- One of two side members that tie the end cups of a caulking gun's cartridge frame together; the pair carries 1,500 N of pull.
- Datum: the rear cup's outer floor, on the frame's axis.
- Rear cup: 55 mm outside, 52 mm bore, open rim at 18 mm.
- Front cup: 55 mm outside, rim at 216.5 mm, front face at 232.5 mm.
- The strap's middle line lies 15° below the horizontal; its twin mirrors it.
- A cartridge up to 50 mm across drops in between the two from above, and its tail slides back into the rear cup without catching.
- Joined to both cups for good. Outdoors.
- 200,000 a year.

The strap laps the outside of both cups, yet must not narrow the cartridge's path. So it is joggled: between the cups it steps in by its own 1.5 mm and runs flush with the rear cup's 52 mm bore.

It is mild steel S235, blanked and pressed, with two spot welds at each end and powder coat over the finished frame. The welds sit 10 mm from the frame's ends, where electrodes reach both sides of the lap.

The strip follows the round over 49°, about 23 mm wide. Its upper edge is then 80.5° from the top, and the pair leaves 2 × 26 × sin 80.5° = 51.3 mm for the cartridge.

The pull gives 1,500/(2 × 23 × 1.5) = 22 MPa. The straps lie about 7 mm below the line of thrust, which adds some 40 MPa of bending. The curved section also stiffens the strap against knocks.

CAD program (CadQuery, mm):

```python
"""Strap."""

import math

import cadquery as cq

SHEET = 1.5  # rear cup and straps
FRONT_T = 2
CUP_BORE = 52
CUP_R = CUP_BORE / 2 + SHEET
SPACE, CARTRIDGE_L = 229, 215
TAIL_LAP = 2.5
FRAME_L = SHEET + SPACE + FRONT_T
REAR_DEPTH, FRONT_DEPTH = SHEET + SPACE - CARTRIDGE_L + TAIL_LAP, 16
STRAP_END = 5
STRAP_ARC = 49
JOGGLE_L, JOGGLE_R = 4, 4
SPOT_X, SPOT_ANGLE, SPOT_D, SPOT_DEPTH = 10, 14, 3.6, 0.3


def strap_shell(end, arc):
    """The curved strip, joggled down flush with the rear cup's bore; its crest lies along +z."""
    rear, front = REAR_DEPTH + 1, FRAME_L - FRONT_DEPTH - 1
    top, middle, bottom = CUP_R + SHEET, CUP_R, CUP_R - SHEET
    # Shift of the bends along x that keeps the sloping parts SHEET thick
    m = SHEET / 2 * math.tan(math.atan2(SHEET, JOGGLE_L) / 2)
    outside = [
        (end, top),
        (rear + m, top),
        (rear + JOGGLE_L + m, middle),
        (front - JOGGLE_L - m, middle),
        (front - m, top),
        (FRAME_L - end, top),
    ]
    inside = [
        (FRAME_L - end, middle),
        (front + m, middle),
        (front - JOGGLE_L + m, bottom),
        (rear + JOGGLE_L - m, bottom),
        (rear - m, middle),
        (end, middle),
    ]

    def bends(low, high):
        return cq.selectors.BoxSelector((rear - 1, low, -1), (front + 1, high, 1))

    h = SHEET / 2
    section = (
        cq.Sketch()
        .polygon(outside + inside + outside[:1])
        .vertices(bends(middle - h, middle + h))
        .fillet(JOGGLE_R)
        .reset()
        .vertices(bends(top - h, top + h) + bends(bottom - h, bottom + h))
        .fillet(JOGGLE_R + SHEET)
        .reset()
    )
    return (
        cq.Workplane("XY")
        .placeSketch(section)
        .revolve(arc, (0, 0, 0), (1, 0, 0))
        .rotate((0, 0, 0), (1, 0, 0), 90 - arc / 2)
    )


strap = strap_shell(STRAP_END, STRAP_ARC)

# Dimples of the spot welds
ball = (SPOT_D ** 2 / 4 + SPOT_DEPTH ** 2) / (2 * SPOT_DEPTH)
centre = CUP_R + SHEET + ball - SPOT_DEPTH
for a in (-SPOT_ANGLE, SPOT_ANGLE):
    for x in (SPOT_X, FRAME_L - SPOT_X):
        dimple = (
            cq.Workplane("XY", origin=(x, 0, centre))
            .sphere(ball, direct=(1, 0, 0))
            .rotate((0, 0, 0), (1, 0, 0), a)
        )
        strap = strap.cut(dimple)

result = strap
```
